This part joins a push rod to the short lever of a bell crank under a pallet truck's fork, and sets the rod's length. The rod pushes with up to 54 kN. It ends in an M22 x 1.5 stud with an 11 mm thick lock nut. The lever is 20 mm thick with a rounded end of 18 mm radius, and turns on a 20 mm pin that must not turn in this part. Measured back from that pin, the crank's hub sweeps to 36 mm. With the forks up, the plates beside the joint end at 99.5 mm, and the lock nut must then be free for a spanner. Those plates stand 52 mm apart. With the forks down, the crank's 30 mm shaft crosses above the rod, its underside 16.9 mm from the rod's centre line. We make 400 a year.

A fork-shaped block fits: sawn from flat S355 bar, then slotted, rounded, reamed and tapped. At 45 mm wide it clears the side plates by 3.5 mm each. At 30 mm high it passes 1.9 mm under the crank's shaft, so it can't be made thicker. A 21 mm slot leaves the lever 0.5 mm a side and two cheeks of 12 mm. The pin presses on them with 54 kN / (20 x 24 mm) = 113 MPa.

The length follows from the spanner. The block ends 105 mm behind the pin, so the lock nut stands 5.5 mm beyond the side plates with the forks up. The slot runs back 76 mm, well past the hub's sweep, and leaves 29 mm of thread for the stud.

The front end is rounded to 15 mm radius about the pin. Only 5 mm of metal is left there, which is enough because the rod pushes and hardly ever loads that end. A 5 mm cross hole through one cheek takes a spring pin that locks the main pin.

The part in build123d (millimetres):

```python
"""Clevis. Long enough that, with the forks up, a spanner reaches the lock nut beyond the side plates."""

import math
from build123d import *

PIN_D = 20
STUD_D = 22
CLEVIS_W = 45
CLEVIS_H = 30
CLEVIS_L = 105
CLEVIS_SLOT = 21
CLEVIS_THROAT = 76
CLEVIS_PIN_Y = 16.5


def sin(degrees):
    return math.sin(math.radians(degrees))


def tan(degrees):
    return math.tan(math.radians(degrees))


def mirrored(points):
    """The points, then their images in the first axis, backward: a symmetric outline."""
    return points + [(p[0], -p[1], *p[2:]) for p in points[::-1] if p[1]]


def track(points, closed=False):
    """Lines through points (u, v); a third number rounds that corner."""
    spots, corners = [Vector(p[0], p[1]) for p in points], []
    for k, p in enumerate(points):
        here = spots[k]
        if len(p) < 3:
            corners.append((here, None, here))
            continue
        back, on = (spots[k - 1] - here).normalized(), (spots[(k + 1) % len(spots)] - here).normalized()
        half = back.get_angle(on) / 2
        reach = p[2] / tan(half)
        corners.append((here + back * reach, here + (back + on).normalized() * (p[2] / sin(half) - p[2]), here + on * reach))
    edges = []
    for k, (start, middle, end) in enumerate(corners):
        if middle is not None:
            edges.append(Edge.make_three_point_arc(start, middle, end))
        following = corners[(k + 1) % len(corners)][0]
        if (closed or k < len(corners) - 1) and (following - end).length > 1e-6:
            edges.append(Edge.make_line(end, following))
    return Wire(edges)


def outline(points):
    return Face(track(points, closed=True))


def rectangle(u0, u1, v0, v1, r=0):
    return outline([(u, v, r) if r else (u, v) for u, v in ((u0, v0), (u1, v0), (u1, v1), (u0, v1))])


CUT = Mode.SUBTRACT


def prism(plane, face, start, end, mode=Mode.ADD):
    """A sketch on a plane, extruded from start to end along its normal."""
    extrude(plane.offset(min(start, end)) * face, abs(end - start), dir=plane.z_dir, mode=mode)


def block(x0, x1, y0, y1, z0, z1, r=0, mode=Mode.ADD):
    prism(Plane.XY, rectangle(x0, x1, y0, y1, r), z0, z1, mode)


def bosses(plane, spots, d, start, end, mode=Mode.ADD):
    discs = [plane.offset(min(start, end)) * Face(Wire.make_circle(d / 2, Plane((u, v, 0)))) for u, v in spots]
    extrude(discs, abs(end - start), dir=plane.z_dir, mode=mode)


def holes(plane, spots, d, start, end):
    bosses(plane, spots, d, start, end, CUT)


ORIGIN = [(0, 0)]

with BuildPart() as clevis:
    prism(Plane.XZ, outline(mirrored([(-CLEVIS_L, CLEVIS_H / 2), (CLEVIS_H / 2, CLEVIS_H / 2, CLEVIS_H / 2)])), -CLEVIS_W / 2, CLEVIS_W / 2)
    block(-CLEVIS_THROAT, CLEVIS_L, -CLEVIS_SLOT / 2, CLEVIS_SLOT / 2, -CLEVIS_H, CLEVIS_H, 7, CUT)
    holes(Plane.XZ, ORIGIN, PIN_D, -CLEVIS_W, CLEVIS_W)
    holes(Plane.XY, [(0, CLEVIS_PIN_Y)], 5, -CLEVIS_H, CLEVIS_H)
    holes(Plane.YZ, ORIGIN, STUD_D, -CLEVIS_L, -CLEVIS_THROAT + 7)

result = clevis.part
```
